This cap holds down the mower's left charging contact, covers its solder joint and keeps fingers of the dock on the bare metal. It sits outdoors. We need 60,000 a year; its mirror image goes on the right.

Datum is the front screw, at the contact's top face; x runs outboard, y backward. The second screw is at (22, 34). Both are 2.9 mm and go down through the contact into the front tray.

The contact is a 2 mm plate lying on the tray, with corners (6, −30), (41, −32), (44, 43), (14, 40), (−7, 6), (−7, −10) and (6, −10). Its solder joint is at (10, 18). Leave at least 6 mm bare along the front and outboard edges. The raised sensor grille ends at x = −15. The cover overhead leaves 5 mm of height at the front.

The dock needs an L of bare metal, so the cap's outline follows from what it must leave free. It leaves 9 to 10 mm bare along nearly all of the contact's front edge and 8.9 mm or more along its outboard edge, and covers the solder joint. Solder that stands proud of the contact would hold a flat plate off, so the underside has a pocket over the joint, 6 mm across and 1 mm deep, which leaves 1.5 mm of plate.

A plate 2.5 mm thick fits under the cover. Its sides lean 20 degrees, which takes the square corner off the step beside the dock's finger.

The contact is cut away at its inner front corner. There the cap has a lip, 18 x 15 mm and 2 mm deep, that reaches down to the tray and fills most of the gap beside the grille. It keeps 1 mm clear of the contact's edge. A solid lip would make a block 4.5 mm thick with the plate, against 2.5 mm elsewhere, which would sink and take about three times as long to cool. So the lip is cored from below: a pocket 15 x 12 mm and 2 mm deep leaves a wall of 1.5 mm all round.

Moulded ASA insulates and stands sun and rain. Two 3.3 mm holes give the screws play. Everything draws straight, with a flat parting under the plate.

CAD program (build123d, mm):

```python
"""Left fin. The dark cap over the contact, with a lip toward the grille.

Drawn in the mower's coordinates: the datum, the front screw at the contact's top face, lies at (106, -458, 223)."""

import math
from build123d import *

FASCIA_TOP = 221
FIN_SCREWS = [(106, -458), (128, -424)]
CONTACT_T = 2
CONTACT_LEAD = (116, -440)  # the wire is soldered in here
LIP_WALL = 1.5


def lean(degrees):
    return math.tan(math.radians(degrees))


def outline(corners, z, grow=0):
    """A closed outline at height z through corners (x, y, radius), counter-clockwise, moved outward by grow."""
    points, turns = [Vector(c[0], c[1], z) for c in corners], []
    for k, p in enumerate(points):
        a, b = (p - points[k - 1]).normalized(), (points[(k + 1) % len(points)] - p).normalized()
        p += Vector(a.Y + b.Y, -a.X - b.X, 0) * (grow / (1 + a.dot(b)))
        r = corners[k][2] if len(corners[k]) > 2 else 0
        if r:
            r, half = max(r + math.copysign(1, a.cross(b).Z) * grow, 0.2), math.acos(a.dot(b)) / 2
            turns.append((p - a * r * math.tan(half), p + (b - a).normalized() * (r / math.cos(half) - r), p + b * r * math.tan(half)))
        else:
            turns.append((p,))
    edges = []
    for turn, following in zip(turns, turns[1:] + turns[:1]):
        edges += [Edge.make_three_point_arc(*turn)] if len(turn) > 1 else []
        edges += [Edge.make_line(turn[-1], following[0])] if (turn[-1] - following[0]).length > 1e-5 else []
    return Wire(edges)


def prism(corners, z0, z1, draft=0, grow=0):
    """The outline at z0, carried to z1; it narrows on the way by the draft."""
    if not draft:
        return Solid.extrude(Face(outline(corners, z0, grow)), (0, 0, z1 - z0))
    return Solid.make_loft([outline(corners, z0, grow), outline(corners, z1, grow - abs(z1 - z0) * lean(draft))], ruled=True)


def peg(at, d, z0, z1, draft=0):
    """A round of diameter d at z0, carried to z1; it narrows on the way by the draft."""
    plane, h = Plane((at[0], at[1], z0), x_dir=(1, 0, 0), z_dir=(0, 0, z1 - z0)), abs(z1 - z0)
    return Solid.make_cone(d / 2, d / 2 - h * lean(draft), h, plane) if draft else Solid.make_cylinder(d / 2, h, plane)


top = FASCIA_TOP + CONTACT_T
lip = [(93, -485, 1), (111, -485, 1), (111, -470, 1), (93, -470, 1)]
with BuildPart() as p:
    add(prism([(93, -485, 1), (111, -485, 1), (113, -478, 2), (136, -480, 3), (141, -417, 1), (112, -418, 3), (93, -450, 5)], top, top + 2.5, 20))
    add(prism(lip, top, FASCIA_TOP, 1))
    add([peg(at, 3.3, top - 1, top + 3) for at in FIN_SCREWS], mode=Mode.SUBTRACT)
    add(prism(lip, FASCIA_TOP, top, 1, -LIP_WALL), mode=Mode.SUBTRACT)  # the lip is cored from below
    add(peg(CONTACT_LEAD, 6, top, top + 1, 1), mode=Mode.SUBTRACT)  # it clears the solder

result = p.part
```
